Design the mount for the micro servo that turns a robot's sensor head. Heights are from the deck, x from the mount's middle.

The servo stands shaft up, centred on x = 0. Its case is 22.2 × 11.8, though copies reach 23 × 12.5. It reaches 15.9 below its ears, whose undersides must sit at 20.4. The ear holes are at x ±13.9 and take 2 × 8 tapping screws through 2.2 of ear. The lead leaves the left end (+x) at height 8.5, with a plug 7.6 × 2.5 already fitted.

The deck offers two M3 holes at x ±19.5. A controller board starts 17 behind the servo's centreline.

The servo can stall at 0.18 N m. A wall may push the head back with 2 N at 68 above the deck. Pupils handle it indoors; storage reaches 50 °C. Fifty a year.

Copies of this servo vary by almost a millimetre, so the grip has to adapt. The room is 24.5 × 12.7, and four thin ribs leave 11.7 between them. They hold the slimmest case by 0.05 a side and crush for a thicker one.

The servo goes down at the right end, with its lead clear of the boss, then slides left. An 8.2 × 3.4 window passes the plug. One ear is screwed to a boss with a 1.6 pilot, 6.6 deep; the screw uses 5.8. A cone under the boss lets it print without support.

Two feet, 2.4 thick, reach the deck screws. Stall torque puts 180 / 39 = 4.6 N on each. The wall's push makes 2 × 68 = 136 N mm, so the piece is solid PETG, which also creeps less than PLA in a warm room. It is printed on its feet, so the ribs stand upright.

The part in FreeCAD (millimetres):

```python
"""Servo pocket."""

import FreeCAD as App
import Part
from FreeCAD import Vector

SIDES = (-1, 1)  # right, left
GRIP = 0.05  # interference of the ribs with the slimmest case, on each side
M3_HOLE = 3.4
SERVO_W = 11.8
SERVO_BELOW = 15.9
SERVO_EAR_HOLES = 27.8
SERVO_LEAD_Z = 4 - SERVO_BELOW
POCKET = (28, 16, 18)
POCKET_R = 1.5
POCKET_RIM_R = 0.5
POCKET_SCREW_X, POCKET_FOOT_W, POCKET_FOOT_T = 19.5, 9, 2.4
POCKET_FLOOR, POCKET_ROOM_X, POCKET_ROOM_W = 4.2, (-12.8, 11.7), 12.7  # room for SG90 cases of up to 23 x 12.5
RIB_PITCH, LEAD_WINDOW = 14, (8.2, 3.4)
EAR_Z = 20.4  # above the deck
EAR_BOSS_D, EAR_PILOT, EAR_PILOT_DEPTH = 4.6, 1.6, 6.6
PITCH = 2.54


def row(count, pitch=PITCH):
    """Even places about 0."""
    return [(k - (count - 1) / 2) * pitch for k in range(count)]


def rounded_block(length, width, height, radius):
    """Block on the deck, centred, with round upright edges."""
    block = Part.makeBox(length, width, height, Vector(-length / 2, -width / 2, 0))
    return block.makeFillet(radius, [e for e in block.Edges if abs(e.CenterOfMass.z - height / 2) < 1e-6])


def countersunk_hole(x, z, radius, depth):
    """Hole down from z, with a 0.3 countersink at 90 degrees."""
    hole = Part.makeCylinder(radius, depth, Vector(x, 0, z - depth))
    return hole.fuse(Part.makeCone(radius, radius + 0.3, 0.3, Vector(x, 0, z - 0.3)))


def room_outline(z, grow):
    """Outline of the room at z, grown on each side."""
    x0, x1, y = right - grow, left + grow, POCKET_ROOM_W / 2 + grow
    return Part.makePolygon([Vector(x0, -y, z), Vector(x1, -y, z), Vector(x1, y, z), Vector(x0, y, z), Vector(x0, -y, z)])


length, width, height = POCKET
right, left = POCKET_ROOM_X
ear_x, rib_r = SERVO_EAR_HOLES / 2, (POCKET_ROOM_W - SERVO_W) / 2 + GRIP
corbel_z = EAR_Z - EAR_PILOT_DEPTH

pocket = rounded_block(length, width, height, POCKET_R)
pocket = pocket.makeFillet(POCKET_RIM_R, [e for e in pocket.Edges if abs(e.CenterOfMass.z - height) < 1e-6])
pocket = pocket.makeChamfer(0.3, [e for e in pocket.Edges if abs(e.CenterOfMass.z) < 1e-6])
foot = rounded_block(2 * POCKET_SCREW_X + POCKET_FOOT_W, POCKET_FOOT_W, POCKET_FOOT_T, POCKET_R)
pocket = pocket.fuse(foot).removeSplitter()
for s in SIDES:
    pocket = pocket.cut(countersunk_hole(s * POCKET_SCREW_X, POCKET_FOOT_T, M3_HOLE / 2, POCKET_FOOT_T))

# The room is longer than the case: the servo goes down at its right end, with the lead clear of the boss, and slides left
room = Part.makeBox(left - right, POCKET_ROOM_W, height - POCKET_FLOOR, Vector(right, -POCKET_ROOM_W / 2, POCKET_FLOOR))
pocket = pocket.cut(room)
pocket = pocket.cut(Part.makeLoft([room_outline(height - 0.3, 0), room_outline(height, 0.3)], True, True))
ribs = []
for x in row(2, RIB_PITCH):
    for y in row(2, POCKET_ROOM_W):  # thin ribs grip the slimmest case; a thicker one crushes them and bows the walls
        ribs.append(Part.makeCylinder(rib_r, height - POCKET_FLOOR - 2.5, Vector(x, y, POCKET_FLOOR)))
        ribs.append(Part.makeCone(rib_r, rib_r / 5, 2, Vector(x, y, height - 2.5)))
pocket = pocket.multiFuse(ribs).removeSplitter()

# the left ear is screwed onto this boss through its own hole
boss_r = EAR_BOSS_D / 2
a, b = Vector(left, -boss_r, corbel_z), Vector(ear_x, -boss_r, corbel_z)
c, d = Vector(ear_x, boss_r, corbel_z), Vector(left, boss_r, corbel_z)
outline = Part.Wire([
    Part.LineSegment(a, b).toShape(),
    Part.Arc(b, Vector(ear_x + boss_r, 0, corbel_z), c).toShape(),
    Part.LineSegment(c, d).toShape(),
    Part.LineSegment(d, a).toShape(),
])
boss = Part.Face(outline).extrude(Vector(0, 0, EAR_PILOT_DEPTH))
corbel = Part.makeCone(0.2, boss_r, boss_r, Vector(ear_x, 0, corbel_z - boss_r))
pocket = pocket.fuse(boss).removeSplitter()
pocket = pocket.fuse(corbel).removeSplitter()
pocket = pocket.cut(countersunk_hole(ear_x, EAR_Z, EAR_PILOT / 2, EAR_PILOT_DEPTH))

# window that passes the lead's plug
window_w, window_h = LEAD_WINDOW
window = Part.makeBox(length / 2 - left, window_w, window_h, Vector(left, -window_w / 2, EAR_Z + SERVO_LEAD_Z - window_h / 2))
pocket = pocket.cut(window).removeSplitter()

result = pocket
Part.show(result)
```
